- Encloses the keypad's circuit board from below, under a mower's hood.
- Datum: the board's underside, at the middle of its key row; x rearward, heights upward.
- Board: x −30 to 19, y ±58. Plugs and a sounder hang up to 6 mm below it.
- It closes against a foam seal on a rectangle x −39.5 to 20.2, y ±61.5, corners 5 mm. The seal's lower face is at 5.2 mm.
- Four screw posts for 2.9 mm screws end at 5.2 mm: x −26 and 10, y ±68.
- Leads enter from the front at height −2, between y −22 and 22. A rubber seal fills their opening.
- The sounder at x 0, y −26 must be heard; water must stay out.
- Other leads pass 12 mm below the datum.
- 50,000 a year.

The cover is a shallow tray whose rim has to stay flat on soft foam. PC-ABS is stiff, shrinks little and warps little, and it lies out of the sun under the hood.

The tray is 13.5 mm deep. Its floor is 1.8 mm thick and leaves 6.5 mm under the board for plugs and sounder, with almost 4 mm to the leads below. The walls are about 1.9 mm, and a rim 1.8 mm high reaches 2.8 mm outside the sealing line, which gives the foam a seat and stiffens the long sides.

Four ears, 3.6 mm thick, carry the screws outside the seal, so no screw hole can leak into the tray.

The leads pass a closed slot, 52 × 7 mm, in the front wall. It stops below the rim, which therefore runs on unbroken. A slide in the mould forms it. A 5 mm port in the floor lets the sounder's tone out; a water-repellent mesh is glued over it inside.

CAD program (CadQuery, mm):

```python
"""Keypad cover. Shuts the keypad board in under the hood; the sounder is heard through a mesh in its floor.
Drawn in the mower's coordinates, the same way up as the brief: the brief's datum lies at x 426, y 0, z 286.8."""

import math
import cadquery as cq

CLEAR = {2.9: 3.3, 3.5: 4, 4.2: 4.7}
PANEL_X = 426
KEYBOX_X, KEYBOX_HALF, KEYBOX_Z, KEYBOX_SCREWS = (386.5, 446.2), 61.5, (278.5, 292), [(x, y) for x in (400, 436) for y in (-68, 68)]
KEYBOX_SEAL, KEYPAD_PLUG_Z = (26, 3.5), 284.8  # half width and half height of the slot that the leads pass
SOUNDER_Y = -26


def oblong(length, width, r):
    return cq.Sketch().rect(length, width).vertices().fillet(r)


def slab(x0, x1, half, z0, z1, r, draft, y=0):
    """A block with round corners, of the given size at z0, narrowing toward z1."""
    plane = cq.Plane(origin=((x0 + x1) / 2, y, z0), xDir=(1, 0, 0), normal=(0, 0, z1 - z0))
    return cq.Workplane(plane).placeSketch(oblong(x1 - x0, 2 * half, r)).extrude(abs(z1 - z0), taper=draft)


def holes(spots, d, z0, z1):
    return cq.Workplane("XY", origin=(0, 0, z0)).pushPoints(spots).circle(d / 2).extrude(z1 - z0)


def keybox_outline(out, z0, z1, draft):
    """The line on which the keypad's cover seals, moved outward."""
    return slab(KEYBOX_X[0] - out, KEYBOX_X[1] + out, KEYBOX_HALF + out, z0, z1, 5 + out, draft)


floor, top = KEYBOX_Z
cover = keybox_outline(1.5, top, floor, 1).union(keybox_outline(2.8, top, top - 1.8, 2))
for x, y in KEYBOX_SCREWS:
    cover = cover.union(slab(x - 4, x + 4, 5.4, top, top - 3.6, 3.6, 2, y=y - math.copysign(1.4, y)))

cover = cover.cut(keybox_outline(-0.4, top, floor + 1.8, 1))
cover = cover.cut(holes(KEYBOX_SCREWS, CLEAR[2.9], top - 4, top))
cover = cover.cut(holes([(PANEL_X, SOUNDER_Y)], 5, floor, top))

half, high = KEYBOX_SEAL
slot = (
    cq.Workplane("YZ", origin=(KEYBOX_X[0] - 3, 0, KEYPAD_PLUG_Z))
    .placeSketch(oblong(2 * half, 2 * high, 3))
    .extrude(5)
)
result = cover.cut(slot)
```
